Background: a creasing wheel rolls over corrugated board, and a steered spindle above presses it down and turns it along the crease. This piece joins wheel and spindle.

- Spindle: end face (the datum) 26 mm across, with a 12 mm bore, 19 mm deep. An M5 set screw enters from one side, 9 mm above the face. The wheel must roll in the plane of that screw.
- Wheel: 45 mm across, 6 mm wide, bushed for a 6 mm pin. Its axis crosses the spindle's axis 46.5 mm below the datum.
- The pin is ground, 24 mm long. It must not turn or wander, and must come out for a new wheel.
- Loads: 190 N upward, 100 N sideways at the rim, 1.5 N m about the spindle.
- The board must pass at least 10 mm below everything but the wheel.
- Dry, dusty air.
- 60 a year.

I make this as one turned piece in 303 stainless: a 26 mm body that matches the spindle's end, and an 11.97 mm shank, 16 mm long, that slips into its bore. A flat on the shank meets the set screw and fixes the wheel's direction. 100 N at the rim acts 69 mm below the shank's root, so 6.9 N m on a 12 mm round gives 41 MPa.

A slot 6.35 mm wide splits the body from below and leaves the wheel 0.35 mm of side play. It ends 5 mm above the rim. The cheeks beside it are almost 10 mm thick at the middle.

The pin's hole is reamed 6 mm through both cheeks at once, so the wheel stands square. An M3 set screw from below holds the pin in one cheek and releases it for a new wheel. The body ends 9 mm below the pin, 13.5 mm above the wheel's lowest point.

The part in CadQuery (millimetres):

```python
"""Wheel fork, upright about the spindle's axis. The spindle's end face, the brief's datum, lies at z = 92; its set screw enters from +X."""

import cadquery as cq

WHEEL_D = 45
WHEEL_W = 6
WHEEL_Z = 45.5
FORK_SET_Z = 101
AXLE_SET_Y = 8

SPINDLE_NOSE = 92
FORK_D = 26
FORK_SLOT = (WHEEL_D + 10, WHEEL_W + 0.35)
FORK_FLAT = (5, FORK_SET_Z - 4)

# turned body and nose
fork = (
    cq.Workplane("XY", origin=(0, 0, WHEEL_Z - 9))
    .circle(FORK_D / 2)
    .extrude(SPINDLE_NOSE - (WHEEL_Z - 9))
    .faces("<Z or >Z")
    .edges()
    .chamfer(0.8)
)
nose = (
    cq.Workplane("XY", origin=(0, 0, SPINDLE_NOSE))
    .circle(11.97 / 2)
    .extrude(16)
    .faces(">Z")
    .edges()
    .chamfer(0.8)
)

# wheel slot, open at the bottom
slot = (
    cq.Workplane(cq.Plane(origin=(0, 0, WHEEL_Z), xDir=(0, 0, 1), normal=(1, 0, 0)))
    .slot2D(*FORK_SLOT)
    .extrude(FORK_D, both=True)
)

# axle hole and the hole for its set screw
axle = cq.Workplane("XZ", origin=(0, 0, WHEEL_Z)).circle(6 / 2).extrude(FORK_D, both=True)
axle_set = cq.Workplane("XY", origin=(0, AXLE_SET_Y, WHEEL_Z - 9)).circle(3 / 2).extrude(9)

# flat for the set screw
flat = (
    cq.Workplane("XY")
    .box(2, 12, SPINDLE_NOSE + 16 - FORK_FLAT[1], centered=(False, True, False))
    .translate((FORK_FLAT[0], 0, FORK_FLAT[1]))
)

result = fork.union(nose).cut(slot).cut(axle).cut(axle_set).cut(flat)
```
